This is the cover on the right cheek of a crawler's camera carrier. It keeps a pivot stud from working out of its thread, and grit out of the recess.

Heights are from the camera's axis, lengths back from the carrier's front face, and widths from its middle plane. The recess runs from 22 to 39.5 mm high and from 11 to 51 mm back, open at the top and the rear, and below too from 33 mm back, with a 3.5 mm radius in its lower front corner. Its floor is at 18 mm and the cheek's surface at 19.5 mm. The stud ends flush with the floor, 34 mm high and 42.5 mm back. M2 threads lie at 36.5 high and 48 back, 25 and 48, and 36.5 and 15.

A lifting link swings past with its inner face at 20.5 mm. Sewage; 150 a year.

The passing link sets the thickness: from the recess floor to the link there are 2.5 mm. A flat plate of 2 mm lies on the floor, stands 0.5 mm proud of the cheek and leaves 0.5 mm to the link. It also lies directly on the end of the stud, which therefore can't unscrew.

The plate is laser-cut from 304 stainless, 39.8 by 17.3 mm. It follows the recess, with 0.2 mm of play at the front and lower edges, and repeats the 3.5 mm corner radius. The countersunk screws leave the plate no room to shift, and with its lower edge at 22 mm, right on the recess's wall, it might not go down to the floor. This edge therefore lies at 22.2 mm.

Screw heads must not stand out either, so the three holes are countersunk for M2. The countersinks are 4.5 mm wide and 1.1 mm deep, which leaves 0.9 mm of straight hole below. They are on the outer face of a right-hand plate. The holes are drilled after cutting, in the same jig as the countersinks.

The part in CadQuery (millimetres):

```python
"""Right panel. x is the height, y counts forward from the carrier's front face (so it is negative here), and z inward from the plate's outer face, 20 mm from the middle plane."""

import cadquery as cq

SINK = 2.24  # ISO 10642 head over the thread's diameter
CARRIER_TOP = 39.5
CARRIER_TAIL = -51
CARRIER_SHELF = 22
PANEL_FRONT = -11
PANEL_T = 2
PANEL_SCREWS = [(36.5, -48), (25, -48), (36.5, -15)]


def panel_outline(play=0):
    """The recess's outline; play is kept from its front and lower walls."""
    low, front = CARRIER_SHELF + play, PANEL_FRONT - play
    return (
        cq.Workplane("XY")
        .polyline([(low, CARRIER_TAIL), (CARRIER_TOP, CARRIER_TAIL), (CARRIER_TOP, front), (low, front)])
        .close()
    )


def make_left_panel():
    return (
        panel_outline(0.2)
        .extrude(PANEL_T)
        .edges("|Z and <X and >Y")
        .fillet(3.5)
        .faces(">Z")
        .workplane(origin=(0, 0, 0))
        .pushPoints(PANEL_SCREWS)
        .cskHole(2.2, SINK * 2, 90)
    )


result = make_left_panel().mirror("XY", (0, 0, PANEL_T / 2))
```
